Please design the closure for the open side of a greased gear case. The case swings as the wheel arm of a floor-cleaning robot, among dust and hair. We need 200,000 a year.

Datum: the swing axis, on the case's rim; x toward the wheel, z out of the case.
- The rim's outline runs 18.5 mm round the line from x = 0 to x = 52.
- Pilots for 2.2 mm tapping screws: (7, ±15.6) and (39, ±15.6).
- Steel gear pins, 2.0 mm across, at x = 16 and x = 32. Both end at z = 2.3 and need support at that end.
- The gears on them end at z = -6.4 and z = -0.4, and need thrust faces with 0.2 mm of play.
- A fixed wall stands at z = 4.7. The arm swings 30° beside it and must be guided by it, with about 0.5 mm of play.

The second pin carries up to 52 N sideways, shared between its ends.

The cover has to hold two pins, stop two gears and guide the arm, so it needs stiffness more than bulk. Glass-filled nylon, injection moulded, gives all three jobs to one piece. The plate is 1.8 mm thick and follows the rim, with a 3° edge for release.

Two bosses, 4.6 mm across, reach in to 0.2 mm short of the gears: 6.2 mm deep at the first, 0.2 mm at the second. Their blind bores are 2.05 mm, so the cover slips over the pins. They end 0.2 mm beyond the pins, which is outside the plate, so a closed pip covers each and keeps the grease in. The pips end 1.2 mm short of the wall, and are still 0.7 mm clear when the ring touches it. Even if all 52 N came on the second seat, it would press 52/(2 x 2.2) = 12 MPa.

A ring of 8 mm on the swing axis ends at z = 4.2. It alone touches the wall, at a small radius, so it rubs little. Four 2.5 mm holes pass the screws.

CAD program (CadQuery, mm):

```python
"""Gear cover. The origin lies on the swing axis, CASE_H below the case's rim, so z here is the brief's z + 16.4."""

import math
import cadquery as cq

DRAFT = 1.0
FINE_DRAFT = 0.6
THIN = 1.8
PLAY = 0.2  # room beyond the pins' ends
SMALL_CLEAR = 2.5
PIN_D, PIN_FLOOR = 2.0, 0.7  # steel pins, and the floor of their seats in the case
MODULE = 0.5
OUT_MODULE = 0.8
PINION_TEETH = 12
GEAR_TEETH = 52
WHEEL_OUT_TEETH = 38
STAGE = MODULE * (PINION_TEETH + GEAR_TEETH) / 2
ARM = 2 * STAGE + OUT_MODULE * (PINION_TEETH + WHEEL_OUT_TEETH) / 2
FIRST_Z = 2.5
SECOND_Z = 6.1
FIRST_L = 7.5
SECOND_L = 9.9
GEAR_PIN_L = 18.0
PIN_PLAY = 0.05
CASE_X = 117.0
CASE_R = 18.5
CASE_H = 16.4
CASE_SCREWS = ((7, 15.6), (7, -15.6), (39, 15.6), (39, -15.6))
HOOD_X = (96.3, 136.6)


def turn(x, *corners):
    """Revolves an outline of (radius, height) about the vertical axis at x."""
    return cq.Workplane("XZ", origin=(x, 0, 0)).polyline(corners).close().revolve(360, (0, 0), (0, 1))


def seat(x, d, mouth, floor, lead):
    """A bore with a lead-in at its mouth."""
    return turn(x, (0, mouth - 0.1), (d / 2 + lead + 0.1, mouth - 0.1), (d / 2, mouth + lead), (d / 2, floor), (0, floor))


def pin_boss(x, d, z0, end, back):
    """A boss that narrows from z0 to its end, with a straight pip up to back."""
    end_r = d / 2 - (z0 - end) * math.tan(math.radians(FINE_DRAFT))
    return turn(x, (0, end), (end_r, end), (d / 2, z0), (d / 2, back), (0, back))


top = CASE_H + THIN
cover = (
    cq.Workplane("XY", origin=(ARM / 2, 0, CASE_H))
    .slot2D(ARM + 2 * CASE_R, 2 * CASE_R)
    .extrude(THIN, taper=3 * DRAFT)
)

# Blind seats for the two gear pins
pin_floor = PIN_FLOOR + GEAR_PIN_L + PLAY
for k, end in enumerate((FIRST_Z + FIRST_L + 0.2, SECOND_Z + SECOND_L + 0.2), 1):
    cover = cover.union(pin_boss(k * STAGE, 4.6, CASE_H, end, pin_floor + 1))
    cover = cover.cut(seat(k * STAGE, PIN_D + PIN_PLAY, end, pin_floor, 0.3))

screws = (
    cq.Workplane("XY", origin=(0, 0, CASE_H))
    .pushPoints(CASE_SCREWS)
    .circle(SMALL_CLEAR / 2)
    .extrude(THIN)
)
cover = cover.cut(screws)

# thrust ring on the pivot
ring = (
    cq.Workplane("XY", origin=(0, 0, top))
    .circle(8 / 2)
    .circle(5 / 2)
    .extrude(CASE_X - HOOD_X[0] - 0.1 - top)
)

result = cover.union(ring)
```
